- **Job:** one half of a sharp 90-degree vacuum elbow. It carries gas from a port flange to the corner.
- **Datum:** the point where the two halves' axes cross; distances run along this part's axis.
- **At the corner:** an identical part meets it at 90 degrees, permanently and vacuum-tight. The outside is wiped by hand, so no sharp seam.
- **At the port:** a flange socket 27 mm across runs from 45 mm to a stop at 47 mm. Its mouth has a 0.2 mm lead-in and its inside corner a 0.2 mm radius. The flange bore is 25 mm, and the gas path should have no step. The stop is a lip 0.5 mm thick; the tube must seat on it and is TIG welded to it all round from the bore, vacuum-tight and without filler. The socket must stay open to the outside air.
- **Room:** at most 28 mm across from 35 to 45 mm, where a clamp closes.
- **Loads:** 1 bar from outside; 13.5 N m of bending at the socket's mouth.
- **Environment:** dry air, nitrogen and argon; bake-out at 150 °C.
- **Quantity:** 4,000 a year.

Stock tube of 28 × 1.5 mm matches the flange bore and just fits under the clamp, so most of the leg needs no machining. I use 304: it welds well, stays clean without a coating and suits dry gas.

One end is sawn at 45 degrees through the datum, so two identical legs butt together with equal walls for a full-depth weld. The finished shape includes this leg's half of the polished seam, with a 1 mm radius, hollow in the throat and round at the heel.

The other end is turned to 26.97 mm, a hand push fit in the socket. This spigot is 2.2 mm long for a 2 mm socket. The end therefore reaches the stop while the shoulder stands 0.2 mm off the flange and vents the joint. A 0.2 mm chamfer clears the socket's corner radius.

The spigot's wall is about 1 mm. At 13.5 N m it sees 13,500 / 504 = 27 MPa, well below yield.

The part in CadQuery (millimetres):

```python
"""Tube leg. Tube along z. The mitre passes through the origin, with the throat toward +x."""

from math import cos, radians, sin, tan
import cadquery as cq

FACE_TO_AXIS = 50  # seal face to the other leg's axis
MITRE = 45
TUBE_D = 28
WALL = 1.5
BORE_D = TUBE_D - 2 * WALL
BLEND_R = 1  # the mitre weld, hollow in the throat and round at the heel; polished, not ground to a wider blend
RECESS_DEPTH = 2.5
FLANGE_T = 5
LIP_T = 0.5
ROOT_R = 0.4  # at the root of the spigot
SOCKET_D = 27
SOCKET_PLAY = 0.03  # a push fit by hand
SPIGOT_D = SOCKET_D - SOCKET_PLAY
VENT_GAP = 0.2  # between flange and shoulder, so that the tube seats on the lip and the socket stays open to the air
END_CHAMFER = 0.2  # the tube's end clears the socket's corner
TUBE_SETBACK = RECESS_DEPTH + LIP_T
SPIGOT_L = FLANGE_T - TUBE_SETBACK + VENT_GAP
LEG_L = FACE_TO_AXIS - TUBE_SETBACK  # on the axis
HEEL_L = TUBE_D / 2 * tan(radians(MITRE))  # the long side runs so far past the corner

mitre = radians(MITRE)
# The tube's section on the mitre, at steps along the blend's arc
turns = [radians(MITRE * step / 3) for step in range(4)]
blend = [
    cq.Plane(
        origin=(BLEND_R * (1 - cos(turn)), 0, BLEND_R * (1 - sin(turn))),
        xDir=(cos(mitre), 0, sin(mitre)),
        normal=(-sin(mitre), 0, cos(mitre)),
    )
    for turn in turns
]

leg = (
    cq.Workplane("XY", origin=(0, 0, -HEEL_L))
    .circle(TUBE_D / 2)
    .extrude(HEEL_L + LEG_L - SPIGOT_L)
)
# Spigot
leg = leg.faces(">Z").workplane().circle(SPIGOT_D / 2).extrude(SPIGOT_L)
leg = leg.edges(">Z").chamfer(END_CHAMFER)
shoulder = leg.faces("|Z").faces(">Z[-2]")
leg = shoulder.edges(cq.selectors.RadiusNthSelector(0)).fillet(ROOT_R)

# Mitre, with this leg's half of the blend that welding and polishing leave on the sawn edge
leg = leg.cut(cq.Workplane(blend[0]).rect(4 * TUBE_D, 4 * TUBE_D).extrude(-2 * TUBE_D))
sections = [cq.Workplane(plane).ellipse(TUBE_D / 2 / cos(mitre), TUBE_D / 2).val() for plane in blend]
leg = leg.union(cq.Workplane(obj=cq.Solid.makeLoft(sections)))

# Bore
bore = cq.Workplane("XY", origin=(0, 0, -2 * HEEL_L)).circle(BORE_D / 2).extrude(3 * HEEL_L + LEG_L)
result = leg.cut(bore)
```
